- Closes the underside of a robot arm's hollow foot, which holds wiring and stands on a bench.
- Datum: the bench surface and the foot's centre line.
- The foot has a round recess, 158 mm across and 4 mm deep. The cover bears on its floor, between 142 and 158 mm diameter.
- Six M3 threads, 6 mm deep, open evenly spaced in that floor on a 150 mm circle.
- Inside 142 mm lies a foam gasket, 134 mm in bore. It stands 0.9 mm proud of the floor until the cover presses it level, and pushes back with roughly 100 N.
- Nothing may touch the bench, screw heads included.
- Workshop dust and splashes, IP54. It comes off with hand tools.
- 150 a year.

The cover only has to press a soft gasket flat and stay clear of the bench, so a plain disc does the work. It is laser cut from 1.52 mm 5052-H32 sheet and tumbled, which takes off the cut edge's burr.

At 157.2 mm across it drops into the 158 mm recess with 0.4 mm all round. Six 3.4 mm holes on the 150 mm circle take M3 screws, and leave 1.9 mm of metal to the rim.

Height settles the thickness. The sheet's 1.52 mm and a button head of 1.65 mm make 3.17 mm, so 0.83 mm stays free above the bench. Sheet of twice the thickness would push the heads out of the 4 mm recess.

The gasket's 100 N comes to about 17 N a screw. No rib or bent edge is needed, and the cover fits either way up.

CAD program (CadQuery, mm):

```python
"""Foot cover. z = 0 is its underside, which lies 2.48 mm above the bench."""

import cadquery as cq

SHEET = 1.52
CLEAR = {2: 2.4, 2.5: 2.9, 3: 3.4, 4: 4.5, 5: 5.5}
COVER_R = 79
COVER_CIRCLE = 150
COVER_SCREWS = 6


result = (
    cq.Workplane("XY")
    .circle(COVER_R - 0.4)
    .polarArray(COVER_CIRCLE / 2, 30, 360, COVER_SCREWS)
    .circle(CLEAR[3] / 2)
    .extrude(SHEET)
)
```
